This part closes the gearbox of a robot vacuum and carries the upper ends of its shafts. Origin: main shaft axis, in the joint plane with the case; x right, y forward, mm.

- Case: 50.8 wide, from y -20 to 35.4, walls 1.5; holes for 2 mm screws at (±13, -6) and (17, 12).
- Main shaft: 2 mm, turns at 102 rpm, ends at +4; its gear is 16.7 across, has its top at -0.8 and can push up.
- Fixed 2 mm pins at (-15.5, 26) and (-13.8, 15.6), ending at +1.3; their gears end at -1.2 and -4.55.
- Turning 2 mm shaft at (-6, 8.6), with a gear that ends at -0.25 and a pulley from +2.2 up; a belt pulls on it at +6.3.
- A second pulley from +2.2 up at (6, 8.6), on a fixed 2 mm pin that only this part holds; a belt pulls on it at +6.3.
- Motor along x at y 26, axis in the joint plane: can 20 high, 15 deep, x -1.5 to 23.5; end bosses 6 and 10; 6.25 mm pinion to x -11.
- 200,000 a year.

Two steel shafts turn in this cover without bushes, so it is moulded in acetal. Most of it is a 1.5 mm plate. It rises in a hump over the motor, with a lower one over the pinion, because half the can stands above the joint.

The main shaft needs length to stay upright. A boss on top and a thrust face below give it a 2.1 mm bore about 4.5 mm long, and the face stops 0.25 mm above the gear.

The second pulley's pin has no other support and the belt pulls on it from the side. Bosses above and below the plate give it a 1.94 mm press bore 4.1 mm long.

The two fixed pins end in bored bosses that reach down to 0.2 or 0.25 mm above their gears and so keep them in place. Along the rear part of the outline a lip, 1.5 mm deep with 0.15 mm of play, locates the cover inside the case before the screws go in.

The part in CadQuery (millimetres):

```python
"""Gear cover. The brief's origin, on the main shaft's axis in the joint plane, is at (0, 72, 33) here."""

from math import acos, atan2, cos, degrees, dist, radians, sin, sqrt, tan
import cadquery as cq

THIN = 1.5
DRAFT = 1.0
BORE_DRAFT = 0.6
BLEND = 0.8  # inside corners: half a wall
GEAR_BORE = 2.1
PRESS_BORE = 1.94
SMALL_CLEAR = 2.3
SWIVEL, SWIVEL_D = (0, 72), 37
MODULE = 0.5
PINION = 10
WHEEL = 32
CROWN = 24
TOP_GEAR = 24
CENTRES = MODULE * (PINION + WHEEL) / 2
CROWN_R = MODULE * CROWN / 2
SPLIT_Z = 33
CASE_HALF = 25.4
CASE_FRONT = 107.4
CASE_TOP = SPLIT_Z + THIN
CASE_SCREWS = ((-13, 66), (13, 66), (17, 84))
MOTOR_X, MOTOR_Y, MOTOR_D, MOTOR_FLATS, MOTOR_L, MOTOR_SHAFT = -1.5, 98, 20, 15, 25, 9.5  # 130-size can
PINION_L = 4
FIRST = (MOTOR_X - MOTOR_SHAFT + PINION_L / 2 - CROWN_R - 0.5, MOTOR_Y)
THIRD = (-MODULE * TOP_GEAR / 2, SWIVEL[1] + sqrt(CENTRES**2 - (MODULE * TOP_GEAR / 2) ** 2))
IDLER = (-THIRD[0], THIRD[1])
THIRD_Z = 26.3
MAIN_Z = 29.4
TOP_GEAR_Z = 35.2
MAIN_TOP = MAIN_Z + 2.8
FACE = 2.2
GEAR_PIN_L = 14
GEAR_PIN_Z = 20.3
MAIN_SHAFT_L = 25
MAIN_SHAFT_Z = 12


def polar(r, angle, centre=(0, 0)):
    return centre[0] + r * cos(radians(angle)), centre[1] + r * sin(radians(angle))


def bearing(a, b):
    return degrees(atan2(b[1] - a[1], b[0] - a[0]))


def turned(centre, *points):
    """A closed outline through (radius, height) points, revolved about the upright axis at centre."""
    return (
        cq.Workplane("XZ", origin=(centre[0], centre[1], 0))
        .polyline(points)
        .close()
        .revolve(360, (0, 0, 0), (0, 1, 0))
    )


def post(centre, d, root_z, tip_z, angle=DRAFT):
    """A boss, d across at its tip."""
    root_r = d / 2 + abs(tip_z - root_z) * tan(radians(angle))
    return turned(centre, (0, root_z), (root_r, root_z), (d / 2, tip_z), (0, tip_z))


def disc(centre, d, z0, z1):
    return cq.Workplane("XY", origin=(centre[0], centre[1], z0)).circle(d / 2).extrude(z1 - z0)


def pilot(centre, d, mouth_z, end_z):
    """A pin's blind bore, with a lead-in."""
    return turned(
        centre, (0, mouth_z), (d / 2 + 0.3, mouth_z), (d / 2, mouth_z + 0.4), (d / 2, end_z), (0, end_z)
    )


def bore(centre, d, z0, z1):
    """A shaft hole with a lead-in at both ends."""
    return turned(
        centre,
        (0, z0),
        (d / 2 + 0.2, z0),
        (d / 2, z0 + 0.3),
        (d / 2, z1 - 0.3),
        (d / 2 + 0.2, z1),
        (0, z1),
    )


SECOND = polar(CENTRES, bearing(THIRD, FIRST) + degrees(acos(dist(THIRD, FIRST) / 2 / CENTRES)), THIRD)


def case_outline(inset=0):
    r = SWIVEL_D / 2 + THIN - inset
    half, front, corner = CASE_HALF - inset, CASE_FRONT - inset, 2.6 - inset
    right, left = polar(r, -25, SWIVEL), polar(r, 205, SWIVEL)
    knee_y = right[1] + (half - right[0]) / tan(radians(25))
    return (
        cq.Workplane("XY", origin=(0, 0, SPLIT_Z))
        .moveTo(*left)
        .threePointArc(polar(r, 270, SWIVEL), right)
        .lineTo(half, knee_y)
        .lineTo(half, front - corner)
        .tangentArcPoint((half - corner, front), relative=False)
        .lineTo(corner - half, front)
        .tangentArcPoint((-half, front - corner), relative=False)
        .lineTo(-half, knee_y)
        .close()
    )


def locating_lip():
    """A rib just inside the case's wall, around the swivel."""
    end_y = SWIVEL[1] + 6
    outer = SWIVEL_D / 2 - 0.15
    inner = outer - 1
    outer_right, outer_left = polar(outer, -25, SWIVEL), polar(outer, 205, SWIVEL)
    inner_right, inner_left = polar(inner, -25, SWIVEL), polar(inner, 205, SWIVEL)
    outer_x = outer_right[0] + (end_y - outer_right[1]) * tan(radians(25))
    inner_x = inner_right[0] + (end_y - inner_right[1]) * tan(radians(25))
    return (
        cq.Workplane("XY", origin=(0, 0, SPLIT_Z))
        .moveTo(-outer_x, end_y)
        .lineTo(*outer_left)
        .threePointArc(polar(outer, 270, SWIVEL), outer_right)
        .lineTo(outer_x, end_y)
        .lineTo(inner_x, end_y)
        .lineTo(*inner_right)
        .threePointArc(polar(inner, 270, SWIVEL), inner_left)
        .lineTo(-inner_x, end_y)
        .close()
        .extrude(-1.5)
    )


def motor_seat(d, x0, x1):
    """The seat of one of the motor's two bosses."""
    return cq.Workplane("YZ", origin=(MOTOR_X + x0, MOTOR_Y, SPLIT_Z)).circle(d / 2).extrude(x1 - x0)


def motor_hump(grow, root_z):
    """The cover's rise over the motor and its pinion."""
    middle = MOTOR_X + MOTOR_L / 2
    can = (
        cq.Workplane("XY", origin=(middle, MOTOR_Y, root_z))
        .rect(MOTOR_L + 0.5 + 2 * grow, MOTOR_FLATS + 0.5 + 2 * grow)
        .extrude(SPLIT_Z + MOTOR_D / 2 + 0.05 + grow - root_z, taper=BORE_DRAFT)
        .faces(">Z")
        .edges("|X")
        .fillet(2 * BLEND + grow)
    )
    can = (
        can.edges()
        .filter(lambda e: abs(e.Center().x - middle) > 1 and e.Center().z > root_z + 1)
        .fillet(0.2 + grow)
    )
    pinion = (
        cq.Workplane("XY", origin=(MOTOR_X - 6.15, MOTOR_Y, root_z))
        .placeSketch(cq.Sketch().rect(9 + 2 * grow, 7.6 + 2 * grow).vertices().fillet(1 + grow))
        .extrude(SPLIT_Z + 3.7 + grow - root_z, taper=BORE_DRAFT)
        .faces(">Z")
        .edges()
        .fillet(BLEND + grow)
    )
    return can.union(pinion)


cover = (
    case_outline(0.1)
    .extrude(THIN, taper=DRAFT)
    .union(locating_lip())
    .union(motor_hump(THIN - 0.1, CASE_TOP - 0.5))
    .cut(motor_hump(0, SPLIT_Z))
    .cut(motor_seat(6.1, -2, 0))
    .cut(motor_seat(10.1, MOTOR_L, MOTOR_L + 3))
)

for centre, bottom_z in ((FIRST, SPLIT_Z - 1), (SECOND, THIRD_Z + FACE + 0.2)):
    cover = (
        cover.union(post(centre, 4, SPLIT_Z, bottom_z))
        .union(post(centre, 4, CASE_TOP, GEAR_PIN_Z + GEAR_PIN_L + 1))
        .cut(pilot(centre, GEAR_BORE, bottom_z, GEAR_PIN_Z + GEAR_PIN_L + 0.15))
    )

cover = (
    cover.union(post(SWIVEL, 5, CASE_TOP, MAIN_SHAFT_Z + MAIN_SHAFT_L))
    .union(disc(SWIVEL, 4.4, MAIN_TOP + 0.25, SPLIT_Z))  # thrust face for the main gear
    .cut(bore(SWIVEL, GEAR_BORE, MAIN_TOP + 0.25, MAIN_SHAFT_Z + MAIN_SHAFT_L))
    .union(disc(THIRD, 4.4, CASE_TOP, TOP_GEAR_Z - 0.2))
    .cut(bore(THIRD, GEAR_BORE, SPLIT_Z, TOP_GEAR_Z - 0.2))
    .union(disc(IDLER, 4.4, CASE_TOP, TOP_GEAR_Z - 0.1))
    .union(disc(IDLER, 3.9, SPLIT_Z - 2, SPLIT_Z))
    .cut(bore(IDLER, PRESS_BORE, SPLIT_Z - 2, TOP_GEAR_Z - 0.1))
)

for centre in CASE_SCREWS:
    cover = cover.cut(disc(centre, SMALL_CLEAR, SPLIT_Z, CASE_TOP))

result = cover
```
